A grease gun's follower slides on its rod. This part lets the rod pull the follower back, let go of it, or push it, as the user chooses by turning the handle. Datum: the rod's axis and the front face of the follower's steel plate.

- Rod: 7.94 mm, with a cross pin 3 mm thick and 12 mm long, a slotted spring pin. Its ends are chamfered, 0.6 mm along and 0.3 mm deep.
- Pin ahead of the part: the rod pulls the follower back, with 109 N.
- Pin turned a quarter: it must pass through the part. Turned back behind it, the pin pushes the follower forward with 100 N.
- Fixing: two 3 mm rivets at 13.5 mm either side of the axis, with ends rolled over to 4.5 mm on this part.
- Room: a circle of 47 mm, inside the rubber seal.
- It works buried in grease.
- Number needed: 50,000 a year.

A bridge over the plate gives the pin a face to pull on and a room behind to turn in. It is stamped and folded from DC01 sheet, 1.21 mm thick, in a progressive die.

The bridge has an 8.3 mm hole for the rod and a slot 14 × 3.6 mm across it. A standard 12 mm spring pin may measure up to 12.5 mm, and above 12.1 mm its corners would jam in a 13 mm slot. In this one the longest pin passes with 0.75 mm at each end and 0.3 mm on each side, and with 0.2 mm where its chamfered corners meet the slot's round ends. The rod's play in its hole can take 0.18 mm of that, so that fit must be tried. The slot leaves 2.5 mm of steel beyond each end. Turned a quarter, the pin covers 1.85 mm of steel at each end, and bears on 1.25 mm of it, short of its chamfer.

The bridge stands 5.8 mm high, so 4.6 mm is free behind it for the 3 mm pin. The legs are 14 mm apart. The longest pin, 12.5 mm, sweeps a 12.7 mm circle as it turns, so it clears them.

Two feet, 36 mm over their ends, lie flat on the plate and take the rivets. Steel feet let the rivet ends be rolled over hard. Their corners are rounded to 5 mm.

The model, in CadQuery:

```python
"""Catch. A bridge, front face at z = 0; the front face of the follower's plate, the brief's datum, is at z = 5.8. The cross pin passes its slot and turns behind it, to push the follower."""

import cadquery as cq

ROD_HOLE = 8.3
PLATE_T = 1.21
SMALL_RIVET_HOLE = 3.2
RIVET_PITCH = 27
CATCH_L, CATCH_W, CATCH_H, CATCH_GAP, CATCH_BEND, CATCH_CORNER, CATCH_SLOT_L, CATCH_SLOT_W = 36, 19, 5.8, 14, 1, 5, 14, 3.6  # the slot passes a pin up to 12.5 long


def follower_holes(depth):
    """The holes for the rod and the two rivets."""
    return (
        cq.Workplane("XY")
        .circle(ROD_HOLE / 2)
        .rarray(RIVET_PITCH, 1, 2, 1)
        .circle(SMALL_RIVET_HOLE / 2)
        .extrude(depth)
    )


low, high = PLATE_T / 2, CATCH_H - PLATE_T / 2
end, inside, outside = CATCH_L / 2, CATCH_GAP / 2, CATCH_GAP / 2 + PLATE_T


def is_bend(edge):
    return abs(edge.Center().x) < RIVET_PITCH / 2


def is_inner(edge):
    return low < edge.Center().z < high


strip = (
    cq.Workplane("XZ")
    .polyline([
        (-end, CATCH_H), (-inside, CATCH_H), (-inside, PLATE_T),
        (inside, PLATE_T), (inside, CATCH_H), (end, CATCH_H),
        (end, CATCH_H - PLATE_T), (outside, CATCH_H - PLATE_T), (outside, 0),
        (-outside, 0), (-outside, CATCH_H - PLATE_T), (-end, CATCH_H - PLATE_T),
    ])
    .close()
    .extrude(CATCH_W / 2, both=True)
)
strip = strip.edges("|Y").filter(lambda e: is_bend(e) and is_inner(e)).fillet(CATCH_BEND)
strip = strip.edges("|Y").filter(lambda e: is_bend(e) and not is_inner(e)).fillet(CATCH_BEND + PLATE_T)

outline = cq.Workplane("XY").rect(CATCH_L, CATCH_W).extrude(CATCH_H).edges("|Z").fillet(CATCH_CORNER)
slot = cq.Workplane("XY").slot2D(CATCH_SLOT_L, CATCH_SLOT_W, 90).extrude(CATCH_H)

result = strip.intersect(outline).cut(follower_holes(CATCH_H).union(slot))
```
